Each arm of a hose-carrying drone is gripped at two stations, 70 mm apart, in the centre frame. This part is the lower half of one station. Heights count from the tube's axis.

- Tube: carbon-epoxy, 50 mm outside, 1.5 mm wall. A 4.1 mm hole in its underside must fix its angle and its place along the axis.
- Frame plate: 3 mm thick, top face 32 mm below the axis, with 4.5 mm holes 29.5 mm to each side.
- Upper half: meets this part at the axis. M4 screws come down through it at the same 29.5 mm and reach 11 mm below the axis.
- Loads: 1.5 kN down from the tube, or 0.84 kN of pull on each upper screw; up to 1.1 kN along the tube at its hole.
- Wet with detergent.
- 960 a year.

The tube must be gripped and also located, so the part is a block with a half-round seat and a reamed 3.98 mm hole under it. A 4 mm dowel pressed in there can stand 3 mm proud, through the tube's 1.5 mm wall. In shear it sees 1,100/12.6 = 87 MPa.

The block is milled from 6061-T6 and anodised against the detergent. It is 68 mm wide, which leaves 2.5 mm of metal on each side of the M4 threads, and 8 mm thick. Its top stops 0.15 mm short of the axis, so the halves close on the tube before they meet.

Each side has two blind M4 threads, 12 mm long, one from above and one from below. The plate's screws and the clamping screws therefore never touch. At 0.84 kN an M4 screw carries 840/8.8 = 96 MPa.

The model, in build123d:

```python
"""Root saddle, drawn upside down: the tube's axis is X, and Z points from it down to the frame plate."""

import math
from typing import NamedTuple
from build123d import *

LEAD_IN = 0.5
CLAMP_H, CLAMP_W, CLAMP_T, CLAMP_GAP, CLAMP_SCREW_Y = 32, 68, 8, 0.15, 29.5
DOWEL_D = 4
INNER_D = 50
G14 = 13.16
G14_PITCH = 1.337
G18 = 9.73
G18_PITCH = 0.907
GUARD_THREAD = 14
PITCH = {3: 0.5, 4: 0.7, 5: 0.8, 6: 1, GUARD_THREAD: 1.5, G18: G18_PITCH, G14: G14_PITCH}
Z = Vector(0, 0, 1)


class Drilling(NamedTuple):
    """A hole from its mouth along way. With thread, d is the thread's diameter and depth the tap drill's; lead is the chamfer at its mouth."""

    at: tuple
    way: Vector
    d: float
    depth: float
    through: bool = True
    thread: float = 0
    reamed: bool = False
    lead: float = 0

    @property
    def core(self):
        return round((self.d - PITCH[self.d]) * 10 + 0.01) / 10 if self.thread else self.d


def tapped(at, way, d, length, through=False):
    return Drilling(at, way, d, length if through else round(length + 3 * PITCH[d], 1), through, length)


def rod(at, way, d, length):
    return Solid.make_cylinder(d / 2, length, Plane(at, z_dir=way))


def both(half):
    return -half, half


def lead_in(at, way, d, lead=LEAD_IN):
    """The cone that a chamfer takes from a bore's mouth."""
    return Solid.make_cone(d / 2 + lead, d / 2 - lead, 2 * lead, Plane(at, z_dir=way))


def drill(holes):
    """Cuts the holes into the part that is being built."""
    add([rod(h.at, h.way, h.core, h.depth) for h in holes], mode=Mode.SUBTRACT)
    if threads := [rod(h.at, h.way, h.d, h.thread) for h in holes if h.thread]:
        add(threads, mode=Mode.SUBTRACT)
    if mouths := [lead_in(h.at, h.way, h.d, h.lead) for h in holes if h.lead]:
        add(mouths, mode=Mode.SUBTRACT)


def outline(corners, plane=Plane.XY):
    """A face through corners (u, v) or (u, v, radius)."""
    points, arcs = [Vector(c[0], c[1]) for c in corners], []
    for k, (p, corner) in enumerate(zip(points, corners)):
        back, on = (points[k - 1] - p).normalized(), (points[(k + 1) % len(points)] - p).normalized()
        r, half = (corner[2] if len(corner) > 2 else 0), math.radians(back.get_angle(on)) / 2
        middle = p + (back + on).normalized() * (r / math.sin(half) - r) if r else p
        arcs.append((p + back * (r / math.tan(half)), middle, p + on * (r / math.tan(half))))
    edges = []
    for (a, m, b), following in zip(arcs, arcs[1:] + arcs[:1]):
        if (a - b).length > 1e-6:
            edges.append(Edge.make_three_point_arc(a, m, b))
        if (following[0] - b).length > 1e-6:
            edges.append(Edge.make_line(b, following[0]))
    face = Face(Wire(edges))
    return plane * (face if face.normal_at().Z > 0 else -face)


def mirrored(half):
    """A whole outline from its half at positive u."""
    return [*half, *((-u, *rest) for u, *rest in reversed(half))]


SADDLE_HOLES = [tapped((0, y, z), way, 4, 12) for y in both(CLAMP_SCREW_Y) for z, way in ((CLAMP_GAP, Z), (CLAMP_H, -Z))]
DOWEL_HOLE = Drilling((0, 0, CLAMP_H), -Z, DOWEL_D - 0.02, CLAMP_H - INNER_D / 2 + 0.2, reamed=True, lead=LEAD_IN)
holes = SADDLE_HOLES

with BuildPart() as half:
    extrude(outline(mirrored([(CLAMP_W / 2, CLAMP_GAP, 1), (CLAMP_W / 2, CLAMP_H, 1)]), Plane.YZ), CLAMP_T / 2, both=True)
    Cylinder(INNER_D / 2, CLAMP_T, rotation=(0, 90, 0), mode=Mode.SUBTRACT)
    drill([*holes, DOWEL_HOLE])

result = half.part
```
